On a robot car a camera head pans and nods; this bracket turns with the pan servo and carries the nodding head. Datum: the pan horn's face, on the pan axis. That horn is a 20 mm disc with M2 threads 7 mm left and right and a central screw. The nod axis runs across, 19 mm up. On its right an equal horn faces outward 21 mm from centre, with M2 threads 7 mm above and below the axis. On its left a 6 mm pin, screwed into the head from outside once the head is in place, reaches from 16.5 to 22.5 mm.

The head weighs 45 g and is 33 mm wide. Its straight lower edge is 11.5 mm below the nod axis and reaches 24.3 mm ahead; behind the axis it stays within 15 mm. It nods 25° down and 90° up. Either servo can stall at 0.137 N m. We need 3,000 a year, for indoor use.

The head needs a support on each side and a base under it, so I fold a U from 1.5 mm 5052-H32, laser cut. It is 45 mm wide outside, which puts the right cheek's inner face on the horn at 21 mm and gives the pin its bearing in the left one. The head has 4.5 mm free on each side.

The nod decides the depth. As the head dips, its lower edge comes down on the front edge of the base. With the bracket 18.6 mm deep they meet at about 26°, just past the 25° that is asked, so I don't make it deeper.

The left cheek has a 6.2 mm hole in which the pin runs. The same hole in the right cheek and in the base lets a screwdriver reach each horn's central screw. Two M2 screws through 2.4 mm holes fix each horn. The cheeks end 9.7 mm above the nod axis, with the corners cut off.

The model, in FreeCAD:

```python
"""Pan bracket."""

import FreeCAD as App
import Part
from FreeCAD import Vector

T = 1.5
BEND_R = 1.5
CLEAR = {1.6: 1.8, 2: 2.4, 2.5: 2.9, 3: 3.4, 4: 4.5}  # clearance holes; a tapped hole is drawn at its thread's size
BONNET_Z = 87.5
HORN_PCD = 14
HORN_ACCESS = 6.2
TILT_Z = 123
MICRO_HORN_H = 16.5
YOKE_Z, YOKE_HALF, YOKE_W = BONNET_Z + MICRO_HORN_H, 22.5, 18.6


def both_sides(corners):
    """The corners of a symmetric outline, from those of one half."""
    return corners + [(-u, v) for u, v in reversed(corners)]


def bend(block, z, radius):
    """Rounds the two edges along Y at the foot of a block, at height z."""
    edges = [e for e in block.Edges if abs(e.CenterOfMass.z - z) < 0.01 and abs(e.CenterOfMass.x) > 1]
    return block.makeFillet(radius, edges)


axis, half = TILT_Z - YOKE_Z, YOKE_W / 2
high = axis + 9.7

# The side view's outline, across the whole width of the yoke
points = [Vector(-YOKE_HALF, y, z) for y, z in both_sides([(half, 0), (half, high - 4.3), (half - 3.8, high)])]
outer = Part.Face(Part.makePolygon(points + points[:1])).extrude(Vector(2 * YOKE_HALF, 0, 0))
corners = [e for e in outer.Edges if e.Length > 2 * YOKE_HALF - 0.01 and e.CenterOfMass.z > T]
outer = bend(outer.makeFillet(2, corners), 0, BEND_R + T)

# The space between the arms
inner = Part.makeBox(2 * (YOKE_HALF - T), YOKE_W + 2, high, Vector(T - YOKE_HALF, -half - 1, T))
bracket = outer.cut(bend(inner, T, BEND_R))

holes = [
    Part.makeCylinder(HORN_ACCESS / 2, 2 * (YOKE_HALF + 1), Vector(-YOKE_HALF - 1, 0, axis), Vector(1, 0, 0)),
    Part.makeCylinder(HORN_ACCESS / 2, 4 * T, Vector(0, 0, -2 * T)),
]
for offset in (HORN_PCD / 2, -HORN_PCD / 2):
    holes.append(Part.makeCylinder(CLEAR[2] / 2, 4 * T, Vector(offset, 0, -2 * T)))
    holes.append(Part.makeCylinder(CLEAR[2] / 2, 4 * T, Vector(-YOKE_HALF - 2 * T, 0, axis + offset), Vector(1, 0, 0)))

result = bracket.cut(holes)
Part.show(result)
```
